A suction valve in the wall of a leg socket needs a core that carries its moving parts and comes out by hand, so that the wearer can pull the stump in through the hole. The core screws into a metal seat, M24 x 1, and presses on a rubber ring of 18.5 x 22.6 mm. That ring's upper face is the datum. A push button, 24 mm across, rests 12 mm above it and moves 1.5 mm; its 9 mm boss reaches down to 7.3 mm. The button turns the core through two steel pins of 2.5 x 10 mm, set 18 mm apart. They run in holes 4 mm deep in the button, whose floors land on them and end its push. A spring 11.5 mm across and 8.5 mm long at rest lifts the button with 10 N. A 5 mm stem hangs from the button, and its 12 mm rubber washer seals on the core's underside. Sweat gets in. Yearly need: 250.

Fingers screw this piece in and out every day, in sweat, against an aluminium thread. Acetal runs dry on metal and doesn't corrode, and at 250 a year I turn it from bar.

It is 10 mm high. The upper 6 mm carry the M24 thread, and the plain 22.6 mm end below presses on the rubber ring. A pocket of 13 mm, 6.5 mm deep, holds the spring and leaves a floor of 3.5 mm for the washer to seal against. The stem runs in a 5.2 mm hole.

Air leaves through two 1.2 mm holes, 3.9 mm off the axis. There they open inside the spring, and the 12 mm washer covers them with 1.5 mm to spare. The two pins are pressed into holes of 2.45 mm, 5.5 mm deep. That leaves 4.5 mm standing out, by which the button turns the core, and about 1.3 mm of wall toward the pocket. The button's holes are only 4 mm deep, so the pins also stop it 0.5 mm above the core, so that air still gets out.

The model, in build123d:

```python
"""Valve body, button side up: z = 0 is the lower end of its thread, 4 mm above the rubber ring's upper face."""

import math
from typing import NamedTuple
from build123d import *

LEAD = 0.3
DRILL_POINT = 140
VALVE_H = 11
VALVE_THREAD = 24
POPPET_STEM = 5
DRIVE_PIN = (2.5, 10)
DRIVE_PIN_X = 9
DRIVE_PIN_SEAT = 5.5
DOWN = (0, 0, -1)
SIDES = (1, -1)


def half_section(points):
    """Half a section through (radius, height) points; a third number is the radius of the arc that ends there."""
    points = [(0, points[0][1]), *points, (0, points[-1][1])]
    edges = []
    for a, b in zip(points, points[1:] + points[:1]):
        p, q = Vector(a[0], 0, a[1]), Vector(b[0], 0, b[1])
        if len(b) > 2:
            sag = math.copysign(abs(b[2]) - math.sqrt(b[2] ** 2 - (q - p).length ** 2 / 4), b[2])
            edges.append(Edge.make_three_point_arc(p, (p + q) / 2 + Vector((q - p).Z, 0, -(q - p).X).normalized() * sag, q))
        elif (q - p).length > 1e-6:
            edges.append(Edge.make_line(p, q))
    return Face(Wire(edges))


class Hole(NamedTuple):
    """One cut from the mouth `at`: drill, flat (bottom), ream, bore, tap, sink (90 degrees) or cone (a seal's lead-in)."""
    kind: str
    at: tuple
    along: tuple
    d: float
    depth: float
    pitch: float = 0


class Turned(NamedTuple):
    """Outline from bottom to top, holes on the axis, a bored recess from one end, inner grooves (d, from, to) and outer threads (d, pitch, from, to)."""
    outside: list
    holes: list = []
    recess: list = []
    grooves: list = []
    threads: list = []


def sunk(at, along, d, lead=LEAD):
    return [Hole("sink", at, along, d + 2 * lead, d / 2 + lead)] if lead else []


def drilled(at, along, d, depth, lead=0, kind="drill"):
    return [Hole(kind, at, along, d, depth), *sunk(at, along, d, lead)]


def drill(holes):
    """Cuts holes into the piece that is being built."""
    for hole in holes:
        r = hole.d / 2
        point = r / math.tan(math.radians(DRILL_POINT / 2)) if hole.kind == "drill" else 0
        outline = {"sink": [(r + 0.5, -0.5), (max(r - 5.5, 0), min(r, 5.5))], "cone": [(r, 0), (0, hole.depth)]}.get(hole.kind, [(r, 0), (r, hole.depth), (0, hole.depth + point)])
        add(Plane(hole.at, z_dir=hole.along).location * Solid.revolve(half_section(outline), 360, Axis.Z), mode=Mode.SUBTRACT)


def turn(shape):
    """Revolves a turned shape into the piece that is being built."""
    revolve(half_section(shape.outside), Axis.Z)
    if shape.recess:
        revolve(half_section(shape.recess), Axis.Z, mode=Mode.SUBTRACT)
    for d, z0, z1 in shape.grooves:
        revolve(half_section([(d / 2, z0), (d / 2, z1)]), Axis.Z, mode=Mode.SUBTRACT)
    drill(shape.holes)


def bar(d, z0, z1, low=LEAD, high=LEAD):
    """A length of one diameter with chamfered ends."""
    return [*([(d / 2 - low, z0)] if low else []), (d / 2, z0 + low), (d / 2, z1 - high), *([(d / 2 - high, z1)] if high else [])]


VALVE_TOP = VALVE_H - 5
BODY_Z, VALVE_FLOOR = VALVE_TOP - 10, VALVE_TOP - 6.5  # the valve body's underside, and the floor that its spring stands on
VALVE_BODY = Turned([*bar(VALVE_THREAD - 1.4, BODY_Z, 0, high=0), *bar(VALVE_THREAD, 0, VALVE_TOP, 0.7)],
                    drilled((0, 0, VALVE_TOP), DOWN, POPPET_STEM + 0.2, VALVE_TOP - BODY_Z + 1) + drilled((0, 0, VALVE_TOP), DOWN, 13, VALVE_TOP - VALVE_FLOOR, kind="flat"), threads=[(VALVE_THREAD, 1, 0, VALVE_TOP)])
VALVE_HOLES = [h for side in SIDES for h in drilled((0, side * 3.9, VALVE_FLOOR), DOWN, 1.2, VALVE_FLOOR - BODY_Z + 1)
               + drilled((side * DRIVE_PIN_X, 0, VALVE_TOP), DOWN, DRIVE_PIN[0] - 0.05, DRIVE_PIN_SEAT)]  # air ways, drive pins

with BuildPart() as valve:
    turn(VALVE_BODY)
    drill(VALVE_HOLES)

result = valve.part
```
